The cutting disc of a robotic mower hangs under its motor, and this hub joins the two. Depths are measured downward from the shoulder on the motor's shaft.

- Shaft: 8 mm in diameter and 18.2 mm long, with an M5 thread in its end. A 2 × 2 × 8 mm key lies from 1 to 9 mm and stands 0.9 mm out of the shaft.
- An M5 screw with a 10 mm washer holds the hub against the shoulder.
- Plastic disc: upper face at 16.2 mm, 3 mm thick, with a 16.1 mm bore and three 4.5 mm holes on a 32 mm circle. It is changed from below.
- A fixed collar of 53 mm inside diameter surrounds the hub down to 8 mm.
- Speed 2,800 rpm; torque up to 0.5 N·m, also when braking.
- The disc must run true, since blades turn at its edge.
- Wet grass; 20,000 a year.

Running true decides the process: bore, spigot and flange face have to be square and concentric, so I turn the hub from 6061-T6 bar and ream the bore. Aluminium is light and stands wet grass.

The disc is centred by a 16 mm spigot, 2.5 mm long, and lies against a flange 44 mm in diameter and 7.5 mm thick. That width steadies the disc, and the thickness gives three M4 threads room, so the disc comes off from below while the hub stays on. Above the flange a 20 mm sleeve reaches up to the shaft's shoulder.

The hub is 18.7 mm long, 0.5 mm more than the shaft. The washer therefore presses on the hub and not on the shaft's end, and the screw really clamps it.

A broached keyway, 2 mm wide, takes the torque. At 4 mm radius, 0.5 N·m is 125 N on 0.9 × 8 mm of key, about 17 MPa, which is low for this alloy even when the motor brakes.

The model, in FreeCAD:

```python
"""Disc hub. z points up and the shaft's shoulder is at z = 80 (HUB_TOP), so a depth d below the shoulder is at z = 80 - d."""

import FreeCAD as App
import Part
from FreeCAD import Vector

DISC_Z = 60.8
HUB_PCD = 32
HUB_TOP = 80
KEYWAY = (2, 5)
HUB_PROFILE = [(8, DISC_Z + 0.5), (8, DISC_Z + 3), (22, DISC_Z + 3), (22, DISC_Z + 10.5), (10, DISC_Z + 10.5), (10, HUB_TOP - 0.5), (9.5, HUB_TOP)]


def turned(profile):
    """The profile (r, z) revolved about the z axis."""
    points = [Vector(r, 0, z) for r, z in profile]
    face = Part.Face(Part.makePolygon(points + points[:1]))
    return face.revolve(Vector(0, 0, 0), Vector(0, 0, 1), 360)


def around(shape, count, start=0):
    return [shape.rotated(Vector(0, 0, 0), Vector(0, 0, 1), start + 360 * k / count) for k in range(count)]


hub = turned([(4, DISC_Z + 0.5), *HUB_PROFILE, (4, HUB_TOP)])
pin = Part.makeCylinder(4 / 2, HUB_TOP - DISC_Z, Vector(HUB_PCD / 2, 0, DISC_Z))
hub = hub.cut(around(pin, 3, 60))
hub = hub.cut(Part.makeBox(KEYWAY[1], KEYWAY[0], HUB_TOP - DISC_Z, Vector(0, -KEYWAY[0] / 2, DISC_Z)))

result = hub.removeSplitter()
Part.show(result)
```
